- Wall half of an outdoor solar fuse box: IP65, 550 V DC inside, 4.5 kg in all, -20 to 40 °C. 20,000 a year.
- Datum: centre of the door seam; X right, Y up, Z outward.
- Door: rim 270 x 374. A 5.5 mm sponge cord lies in its groove, 5 wide and 7.5 deep, centreline 260 x 364; squeeze it by a third.
- Hinge pins: 4 mm, knurled under the head, at X -140.5, Y ±110; door knuckles 31.4 long.
- Latch seats: right wall, Y ±122.5; body 22 wide, wedge foot 27. Each is pulled forward by up to 220 N.
- Equipment panel: underside at Z -102.7; 4.8 mm tapping screws at (±103, -95), (-103, 122), (103, 70).
- Hanging plates: same screws, at (±104, ±157) on the back, Z -121.5; dimples 4.5 deep.
- Bottom entries (X, Z): M12 in two rows of six, pitch 29 from X -95, at Z -33 and -58; M12 at (108.5, -79); M20 at (72, -92) and (87, -41).
- Padlock: 4 mm shackle at (138.5, -56).

The base must keep water out although fifteen fittings and eight screws attach to it. It is injection moulded in flame-retardant PC-ABS, with 2.8 mm walls and 1.5 degrees of draft, opening along its depth.

All screw bosses are blind. The panel's stand 16 mm off the floor, and four more support it between its screws. The plates' bosses rise over hollows that take the dimples.

The sealing tongue is 3 mm wide and 7.5 − 5.5 + 1.8 = 3.8 mm high, which squeezes the cord by 33%. Lips 250 mm wide reach 8 mm forward above and below the joint to shed rain.

Slides form the hinge bores, 3.99 mm for a close fit; the pin's knurl, which bites into the outer knuckle, holds it. Guides on the right wall let each latch seat slide in from behind until it meets the rim, which then takes the latch's pull. The entries lie across the mould's opening, so they are drilled in a jig, 0.5 mm over thread size.

The part in CadQuery (millimetres):

```python
"""Base, drawn lying on its back: Y runs up the wall, and heights are along Z, out of the wall."""

import cadquery as cq
from math import cos, radians, sin, tan

WIDTH, HEIGHT, DEPTH = 270, 385, 155
WALL, SKIRT = 2.8, 2.5
DRAFT, RIB_DRAFT = 1.5, 0.6
RIM_H, RIM_R, RIM_STEP = 374, 13.5, 7.5
TUB_W, TUB_H, TUB_R = WIDTH - 2 * RIM_STEP, RIM_H - 2 * RIM_STEP, RIM_R - RIM_STEP
DOOR_D = 32
DOOR_RIM = 10
BASE_RIM = 7
LIP_W, LIP_REACH = 250, 8
TAB_OUT = 8.5
TAB_RAMP = 7
LOCK_AT, LOCK_D = (138.5, -56), 4.5
GROOVE_W, GROOVE_D = RIM_STEP - SKIRT, DOOR_RIM - SKIRT
CORD_D, SQUEEZE, TONGUE_W = 5.5, 1.8, 3  # sponge cord, gripped by the narrower groove and squeezed by a third
BOSS_D, PILOT_D, PILOT_L = 9.6, 3.9, 16  # for 4.8 x 16 tapping screws
HINGE_X, HINGE_YS = -WIDTH / 2 - 5.5, (110, -110)
KNUCKLE_R = 5
KNUCKLE_L = 16
KNUCKLE_WEB = 3.8
PIN_BORE = 3.99
PIN_L = 4 * KNUCKLE_L
LATCH_YS = (122.5, -122.5)
SEAT_W = 22
SEAT_FOOT_W = 27
SEAT_END = -31
GUIDE_W, GUIDE_SLOT, GUIDE_TOP = 32, 130, 133
PLATE_T = 1.52
DIMPLE_D = 12
DIMPLE_H = 4.5
PLATE_AT = [(x, y) for y in (157, -157) for x in (-104, 104)]
BACK = DOOR_D - DEPTH + PLATE_T
STRINGS = 6
PV_PITCH = 29
PV_THREAD = 12
PLUS_AT = [(-95 + i * PV_PITCH, -33) for i in range(STRINGS)]
MINUS_AT = [(x, -58) for x, _ in PLUS_AT]
EARTH_AT = (108.5, -79)
OUTPUT_AT = [(72, -92), (87, -41)]  # each cap has 30 free round its axis for a spanner
HOLE_PLAY = 0.5
PANEL_BACK = BACK + WALL + PILOT_L
PANEL_SCREWS = [(-103, -95), (-103, 122), (103, -95), (103, 70)]  # clear of the wires
PANEL_RESTS = [(-25, -40), (40, -40), (15, 92), (70, 117)]  # spare bosses, which take a screwdriver's thrust on the terminals


def entry(x, z):
    """A place on the outside of the drafted bottom wall, its z pointing out."""
    lean = radians(DRAFT)
    return cq.Plane((x, -TUB_H / 2 - z * tan(lean), z), (1, 0, 0), (0, -cos(lean), -sin(lean)))


def level(z):
    """A horizontal workplane at height z."""
    return cq.Workplane("XY", origin=(0, 0, z))


def rounded(width, height, radius):
    """A rectangle with rounded corners."""
    return cq.Sketch().rect(width, height).vertices().fillet(radius)


def cones(points, z, bottom, top, height):
    """Upright cones that stand on the points at height z."""
    cone = cq.Solid.makeCone(bottom, top, height)
    return level(z).pushPoints(points).eachpoint(lambda loc: cone.moved(loc), True)


def tray(inset, depth, edge):
    """The drafted body of the tub or the door, from the seam to depth, with its far edge rounded."""
    return (
        cq.Workplane("XY")
        .rect(TUB_W - 2 * inset, TUB_H - 2 * inset)
        .extrude(depth, taper=DRAFT)
        .edges(">>Z[1]")
        .fillet(TUB_R - inset)
        .edges(">Z" if depth > 0 else "<Z")
        .fillet(edge)
    )


def seal_band(width, height):
    """A band along the middle of the gasket's groove."""
    outer, inner = (
        level(0)
        .placeSketch(rounded(TUB_W + grow, TUB_H + grow, TUB_R + grow / 2))
        .extrude(height, taper=taper)
        for grow, taper in ((GROOVE_W + width, 2), (GROOVE_W - width, -2))
    )
    return outer.cut(inner)


def knuckle(length, side):
    """A hinge knuckle whose web lies before (1) or behind (-1) the seam."""
    web = (
        cq.Workplane("XY")
        .box(KNUCKLE_R * 1.4, 2 * length, KNUCKLE_WEB)
        .translate((KNUCKLE_R * 0.7, 0, side * KNUCKLE_WEB / 2))
    )
    ends = (
        cq.Workplane("XY")
        .rect(4 * KNUCKLE_R, length)
        .extrude(KNUCKLE_R + 1, taper=1)
        .mirror("XY", union=True)
    )
    return (
        cq.Workplane("XZ", origin=(0, length, 0))
        .circle(KNUCKLE_R)
        .extrude(2 * length)
        .union(web)
        .intersect(ends)
    )


def tab_outline(middle, length, out):
    """A tab on the rim's right side, whose ramped ends blend into the rim."""
    x, half = WIDTH / 2, length / 2
    side = [(x - 2.2, half + 5), (x - 0.3, half + 5), (x - 0.3, half), (x + out, half - TAB_RAMP)]
    points = [(x, middle - y) for x, y in side] + [(x, middle + y) for x, y in reversed(side)]
    corners = cq.selectors.BoxSelector((x - 1, middle - half - 1, -1), (x + out + 1, middle + half + 1, 1))
    return cq.Sketch().polygon(points + points[:1]).vertices(corners).fillet(5)


def make_base():
    # rim
    base = level(0).placeSketch(rounded(WIDTH, RIM_H, RIM_R)).extrude(-BASE_RIM, taper=1)
    # roots of the rain lips
    base = base.union(level(0).rect(LIP_W, HEIGHT).extrude(-BASE_RIM, taper=1))
    # both are cored out from behind
    base = base.cut(
        level(-BASE_RIM)
        .placeSketch(rounded(WIDTH - 2 * SKIRT, RIM_H - 2 * SKIRT, RIM_R - SKIRT))
        .extrude(BASE_RIM - WALL, taper=1)
    )
    base = base.cut(
        level(-BASE_RIM)
        .rect(LIP_W - 2 * SKIRT, HEIGHT - 2 * SKIRT)
        .extrude(BASE_RIM - WALL, taper=1)
    )
    base = base.cut(
        level(-BASE_RIM)
        .pushPoints([(WIDTH / 2, y) for y in LATCH_YS])
        .rect(2 * GROOVE_W, SEAT_FOOT_W + 1)
        .extrude(BASE_RIM - WALL, taper=1)
    )
    # rain lips
    base = base.union(
        level(0)
        .rarray(1, HEIGHT - SKIRT, 1, 2)
        .rect(LIP_W, SKIRT)
        .extrude(LIP_REACH, taper=1)
        .faces(">Z")
        .edges("<X or >X")
        .fillet(3)
    )
    base = base.union(tray(0, BACK, 3.5))

    # guides that the latch seats slide into
    guide_back = TUB_W / 2 - 2.5
    for left, gap in ((guide_back, SEAT_FOOT_W + 0.4), (GUIDE_SLOT, SEAT_W + 0.6)):
        base = base.union(
            level(-WALL)
            .pushPoints([
                ((left + GUIDE_TOP) / 2, y + side * (GUIDE_W + gap) / 4)
                for y in LATCH_YS
                for side in (-1, 1)
            ])
            .rect(GUIDE_TOP - left, (GUIDE_W - gap) / 2)
            .extrude(SEAT_END + WALL, taper=RIB_DRAFT)
        )

    # padlock lug
    base = base.union(level(0).placeSketch(tab_outline(LOCK_AT[1], 28, TAB_OUT - 1)).extrude(-WALL, taper=1))
    base = base.cut(level(1).pushPoints([LOCK_AT]).circle(LOCK_D / 2).extrude(-WALL - 2))

    for y in HINGE_YS:
        for side in (-1, 1):
            base = base.union(knuckle(KNUCKLE_L, -1).translate((HINGE_X, y + side * 1.5 * KNUCKLE_L, 0)))
        base = base.cut(
            cq.Workplane("XZ", origin=(HINGE_X, y + (PIN_L + 1) / 2, 0))
            .circle(PIN_BORE / 2)
            .extrude(PIN_L + 1)
        )
    base = base.union(seal_band(TONGUE_W, GROOVE_D - CORD_D + SQUEEZE))  # sealing tongue
    base = base.cut(tray(WALL, BACK + WALL, 1))

    floor = BACK + WALL  # blind bosses, so that no screw pierces the box
    base = base.union(
        level(floor)
        .pushPoints(PANEL_SCREWS + PANEL_RESTS)
        .circle(BOSS_D / 2)
        .extrude(PILOT_L, taper=1)
    )
    roots = cq.selectors.BoxSelector(
        (-TUB_W / 2 + 10, -TUB_H / 2 + 10, floor - 0.1),
        (TUB_W / 2 - 10, TUB_H / 2 - 10, floor + 0.1),
    )
    base = base.edges(roots).fillet(0.8)
    base = base.cut(
        level(PANEL_BACK)
        .pushPoints(PANEL_SCREWS + PANEL_RESTS)
        .circle(PILOT_D / 2)
        .extrude(-PILOT_L)
    )
    base = base.union(cones(PLATE_AT, floor, DIMPLE_D / 2 + DIMPLE_H + 1.4, DIMPLE_D / 2 + 1.4, DIMPLE_H))
    base = base.union(cones(PLATE_AT, floor, BOSS_D / 2 + 0.05, BOSS_D / 2 - 0.25, DIMPLE_H + PILOT_L - 1))
    base = base.cut(cones(PLATE_AT, BACK, DIMPLE_D / 2 + DIMPLE_H + 0.2, DIMPLE_D / 2 + 0.2, DIMPLE_H))
    return base.cut(
        level(BACK)
        .pushPoints(PLATE_AT)
        .circle(PILOT_D / 2)
        .extrude(DIMPLE_H + PILOT_L - 0.5)
    )


def entries():
    """Place and diameter of each hole in the bottom wall: M12 for connectors, EN 62444 M12 and M20 for glands."""
    return [(entry(*p), d + HOLE_PLAY) for d, points in ((PV_THREAD, PLUS_AT + MINUS_AT + [EARTH_AT]), (20, OUTPUT_AT)) for p in points]


base = make_base()
for place, d in entries():
    base = base.cut(cq.Workplane(place).workplane(offset=-2 * WALL).circle(d / 2).extrude(4 * WALL))

result = base
```
